The thumb of a prosthetic hand swings through 73 degrees on this axle. The thumb's root is 10 mm wide and has a bronze bush of 4.02 mm bore. It stands between two frame lugs, each 3.2 mm thick with a 4 mm hole, whose outer faces are 16.8 mm apart. At a full pinch the thumb and its linkage together press on the axle with up to 815 N. Damp and sweat get in. Our workshop renews the bush now and then, so the axle has to come out without a press. We order 300 a year.

It should slide out, so it is a plain 3.98 mm shaft held by a bought clip at each end instead of a press fit. The grooves are 3.2 mm in diameter and 0.7 mm wide, for clips of 0.6 mm. They lie just outside the lugs, where the shaft carries no bending. With 0.85 mm of shoulder beyond each groove the axle is 20 mm long.

Bending is worst in the middle: 408 N on each side at an arm of 4.3 mm makes 1,750 N mm, or 283 MPa in 4 mm. Stainless 420 would bear that unhardened, but soft it rusts in sweat and wears in the bush. So the axle is turned, with 0.2 mm chamfers to find the holes, then hardened to about 50 HRC, tempered below 300 °C and polished to size; in that state this steel resists sweat best.

The part in OpenSCAD (millimetres):

```openscad
// Thumb axle.

$fn = 96;

LOBE_Y = [-17.4, -0.6];
CLIP_GROOVES = [LOBE_Y[0] - 0.75, LOBE_Y[1] + 0.05];
CHAMFER = 0.2;

// Corners (diameter, place along the axle)
THUMB_AXLE = [
    [0, -19],
    [3.98 - 2 * CHAMFER, -19],
    [3.98, -19 + CHAMFER],
    for (y = CLIP_GROOVES)
        for (p = [[3.98, 0], [3.2, 0], [3.2, 0.7], [3.98, 0.7]])
            [p[0], y + p[1]],
    [3.98, 1 - CHAMFER],
    [3.98 - 2 * CHAMFER, 1],
    [0, 1]
];

// Revolves a profile of diameters about the Y axis.
module turned(profile) {
    rotate([-90, 0, 0])
        rotate_extrude()
            polygon([for (p = profile) [p[0] / 2, p[1]]]);
}

turned(THUMB_AXLE);
```
